On the gripper of a classroom robot arm a micro servo and its voltage regulator stand open on a flat metal body, and this part covers them; 200 are needed a year. From the servo's centre, its case is 12.1 mm long, 23.2 mm wide and 19.5 mm high with ears 32.4 mm across, the regulator stands 8.6 mm behind and 2.1 mm to one side, 4.5 x 11 mm and 8 mm high with wires that arch to 12.5 mm, and two M2 threads in the body lie 10.9 mm behind at 14.5 mm to each side. The body ends 15 mm behind the servo's centre, moving links pass about 19 mm to one side, two pins with clips 4.5 mm across stand 15.5 mm in front, one 9.5 mm toward those links and one 13.7 mm away from them, the regulator may warm to about 60 °C, and pupils will grip the part when they change tools.

This is a light cover with an uneven plan and two screws, which suits a PETG print standing on its flange. PETG bears the regulator's 60 °C, though with little to spare, so the hood keeps 1.4 mm of air between them.

The main box is 15.6 x 36.4 mm with 1.3 mm walls. Inside, it clears the servo's case by 0.45 mm front and back, and the ears by 0.7 mm at each end. Outside, it reaches 18.2 mm from the servo's centre, short of the moving links.

A hump 23 mm wide runs back over the regulator and stops 1.5 mm before the end of the body. The room inside is 20.5 mm high, 1 mm over the servo and 8 mm over the arch of the wires. The roof is 2 mm thick.

Beside the hump a 2 mm flange takes both screws, where a driver reaches them from above. A sloping toe finishes the front. It reaches 12.6 mm from the servo's centre, 0.7 mm short of the pins' clips.

The model, in build123d:

```python
"""Servo hood. Stands on the gripper body at z = 0.

x runs forward from the body's back end and y = 0 is the body's middle; the servo's centre is MICRO, at (15.05, -2.14).
"""

from build123d import *

M2_CLEAR = 2.4
MODULE = 0.8
SECTOR_TEETH = 29
PINION_TEETH = 15
TOOTH = 360 / SECTOR_TEETH
INNER_PIVOT = Vector(30.6, MODULE * SECTOR_TEETH / 2)
PINION_ANGLE = -90 - 5 * TOOTH  # direction from a jaw's pivot to the servo's shaft, in degrees
PINION = INNER_PIVOT + Vector(MODULE * (SECTOR_TEETH + PINION_TEETH) / 2, 0).rotate(Axis.Z, PINION_ANGLE)
MICRO_OFFSET = 5.5
MICRO = PINION - Vector(0, MICRO_OFFSET)
HOOD_L, HOOD_W, HOOD_H, HOOD_WALL, HOOD_R, HOOD_HUMP, HOOD_TOE, HOOD_FLANGE = 15.6, 36.4, 22.5, 1.3, 4, 23, 4.8, 2
HOOD_SCREWS = [(4.2, MICRO.Y - 14.5), (4.2, MICRO.Y + 14.5)]
HANGING = (Align.CENTER, Align.CENTER, Align.MAX)


def bores(plane, points, d, depth):
    """Flat-ended holes, from the plane inward."""
    with Locations(plane), Locations(*points):
        Cylinder(d / 2, depth, align=HANGING, mode=Mode.SUBTRACT)


def level(z):
    return Plane.XY.offset(z)


def rounded(plane, length, width, corner):
    with BuildSketch(plane) as s:
        RectangleRounded(length, width, corner)
    return s.sketch


def outline(plane, points, corner=0):
    with BuildSketch(plane) as s:
        with BuildLine():
            Polyline(*points, close=True)
        make_face()
        if corner:
            fillet(s.vertices(), corner)
    return s.sketch


def side(y):
    return Plane.XZ.offset(y)


front, back = MICRO.X + HOOD_L / 2, 1.5
with BuildPart() as p:
    with BuildSketch():
        with Locations(MICRO):
            RectangleRounded(HOOD_L, HOOD_W, HOOD_R)
        with Locations(((back + MICRO.X) / 2, MICRO.Y)):
            RectangleRounded(MICRO.X - back, HOOD_HUMP, HOOD_R)
    extrude(amount=HOOD_H)
    fillet(p.edges().group_by(Axis.Z)[-1], 2)
    extrude(outline(side(-MICRO.Y), [(front - 1, 0), (front + HOOD_TOE, 0), (front - 1, HOOD_H - 0.5)]), HOOD_HUMP / 2 + 1, both=True)
    extrude(rounded(Plane(((back + MICRO.X) / 2, MICRO.Y, 0)), MICRO.X - back, HOOD_W - 1.4, 3), HOOD_FLANGE)
    extrude(rounded(Plane(MICRO), HOOD_L - 2 * HOOD_WALL, HOOD_W - 2 * HOOD_WALL, HOOD_R - HOOD_WALL), HOOD_H - 2, mode=Mode.SUBTRACT)
    extrude(rounded(Plane(((back + HOOD_WALL + MICRO.X) / 2, MICRO.Y, 0)), MICRO.X - back - HOOD_WALL, HOOD_HUMP - 2 * HOOD_WALL, HOOD_R - HOOD_WALL), HOOD_H - 2, mode=Mode.SUBTRACT)
    bores(level(HOOD_FLANGE), HOOD_SCREWS, M2_CLEAR, HOOD_FLANGE)

result = p.part
```
